When the fan of a robot vacuum cleaner stops, dust must not fall back out of the bin's inlet. This part shuts the inlet and lets air in while the fan runs.

Measured in mm from the inlet's centre, y to the robot's nose:
- The inlet is a level opening, x ±35 and y ±6, and air comes up through it.
- Round it is a flat seat, x ±37 and y −8 to 10.4, so the broad side is at the front.
- There is 15 of free height above the seat.
- It must be wide open at a pressure difference of 150 Pa, and close by itself.
- It meets dry dust, grit and hair.
- Yearly need: 30,000, at the lowest cost.

A hinged door would need a pin that grit can jam. A sheet of rubber, glued along its front edge, bends instead and has nothing to clog.

Thickness decides whether it opens. Take rubber with a modulus of 3 MPa and the 12 mm free length over the inlet. At 150 Pa a 0.5 mm sheet would bend by 1.5e-4 × 12⁴ / (8 × 3 × 0.5³ / 12) = 12 mm, its whole length. That formula is for small bends and overstates this one: along the curved sheet, the free edge rises about 9 mm, which is still wide open. A 1 mm sheet is eight times stiffer and would lift only 1.6 mm. So it is 0.5 mm.

The outline overlaps the inlet by 1.5 mm at the sides and rear, which the seat supports. In front a strip 4.2 mm wide takes the glue. Raised, the 13.5 mm free part stays below the 15 mm of height. Corners are rounded to 2 mm. A steel-rule die cuts it from flat sheet, which needs no mould.

The model, in OpenSCAD:

```openscad
// Flap. Thin rubber that the air lifts at 150 Pa, and that keeps the dust in when the fan stops; its front edge is glued. The inlet's centre lies at y = -10 here, and z = 0 is the underside, on the seat.

$fn = 96;

CHIMNEY = [-35, 35, -16, -4];

// A rectangle between its edges; r is the corner radius.
module pad(x0, x1, y0, y1, r) {
    offset(r = r)
        translate([x0 + r, y0 + r])
            square([x1 - x0 - 2 * r, y1 - y0 - 2 * r]);
}

linear_extrude(height = 0.5)
    pad(CHIMNEY[0] - 1.5, CHIMNEY[1] + 1.5, CHIMNEY[2] - 1.5, CHIMNEY[3] + 4.2, 2);
```
